Four clear door leaves, 5 mm thick (5.25 at most) and 504 mm high, slide side by side in two planes across a 900 mm opening. This track guides their tops. It hangs under a frame rail that has a nut slot for M5 along its middle; a sheet hangs down 25 mm behind that slot's centre. The leaves' planes are 9.4 and 18.2 mm behind the same line. They stand 512 mm below the rail, in a lower track with lips 4 mm high, and must lift out over these without tools. A steel stop, 5.5 mm thick and with an M3 thread, stands at mid-length in the front plane's groove. Tools up to 3,000 euros are allowed. One track per machine makes 20 a year.

Three narrow channels, 899 mm long with walls of 1.5 to 3 mm, would be slow and shaky to mill. I have the section extruded in 6063-T6, saw it to length, drill it and anodise it. It is open all along, so the die is simple.

The height follows from lifting the leaves out. With a 3 mm floor and 14 mm in all, the grooves are 11 mm deep. A standing leaf reaches 6 mm into them and can rise 5 mm, which clears the 4 mm lips below.

The grooves are 5.8 mm wide with a small lead-in. In front of them a 10 mm channel takes the three M5 screws and their heads, so no leaf can touch them. The rear edge is 22.6 mm behind the slot's centre, short of the sheet. The stop's screw is countersunk in the face toward the rail.

CAD program (FreeCAD, mm):

```python
"""Upper door track, drawn upside down: z = 0 lies against the rail and z runs down from it. y runs to the rear from the slot's centre."""

import FreeCAD as App
import Part
from FreeCAD import Vector

TRACK_FLOOR, TRACK_WALL, TRACK_GROOVE, TRACK_MIDDLE, TRACK_CHANNEL, TRACK_LEAD_IN = 3, 1.5, 5.8, 3, 10, 0.4  # the leaves run 3.8 apart
TRACK_L = 899
UPPER_TRACK_H = 14
INNER_GROOVE = TRACK_CHANNEL / 2 + TRACK_WALL + TRACK_GROOVE / 2
OUTER_GROOVE = INNER_GROOVE + TRACK_GROOVE + TRACK_MIDDLE
TRACK_SCREWS = (-380, 0, 380)
CLEAR = {3: 3.4, 4: 4.5, 5: 5.5, 6: 6.6, 8: 9}
Z = Vector(0, 0, 1)


def holes(points, d, depth, up=Z):
    """Holes that start at points, in a face that looks toward up."""
    return [Part.makeCylinder(d / 2, depth, Vector(*p), up * -1) for p in points]


def sunk(points, m, depth, up=Z, below=0):
    """Countersunk holes for ISO 10642, whose heads lie flush or so far below the points."""
    r, head = CLEAR[m] / 2, 1.12 * m + below
    heads = [Part.makeCone(head, r, head - r, Vector(*p), up * -1) for p in points]
    return [hole.fuse(cone) for hole, cone in zip(holes(points, CLEAR[m], depth, up), heads)]


def track_section(height):
    """A channel for the screws lies on the rail's slot, with both grooves behind it."""
    front, rear = -TRACK_CHANNEL / 2 - TRACK_WALL, OUTER_GROOVE + TRACK_GROOVE / 2 + TRACK_WALL
    half = [(TRACK_GROOVE / 2, TRACK_FLOOR), (TRACK_GROOVE / 2, height - TRACK_LEAD_IN), (TRACK_GROOVE / 2 + TRACK_LEAD_IN, height)]
    outline = [(front, 0), (rear, 0), (rear, height)]
    for middle in (OUTER_GROOVE, INNER_GROOVE):
        outline += [(middle + y, z) for y, z in half[::-1]]
        outline += [(middle - y, z) for y, z in half]
    outline += [
        (TRACK_CHANNEL / 2, height),
        (TRACK_CHANNEL / 2, TRACK_FLOOR),
        (-TRACK_CHANNEL / 2, TRACK_FLOOR),
        (-TRACK_CHANNEL / 2, height),
        (front, height),
        (front, 0),
    ]
    return Part.Face(Part.makePolygon([Vector(-TRACK_L / 2, y, z) for y, z in outline]))


height = UPPER_TRACK_H

track = track_section(height).extrude(Vector(TRACK_L, 0, 0))
track = track.cut(holes([(x, 0, TRACK_FLOOR) for x in TRACK_SCREWS], CLEAR[5], TRACK_FLOOR))
track = track.cut(sunk([(0, INNER_GROOVE, 0)], 3, TRACK_FLOOR, Z * -1))

result = track
Part.show(result)
```
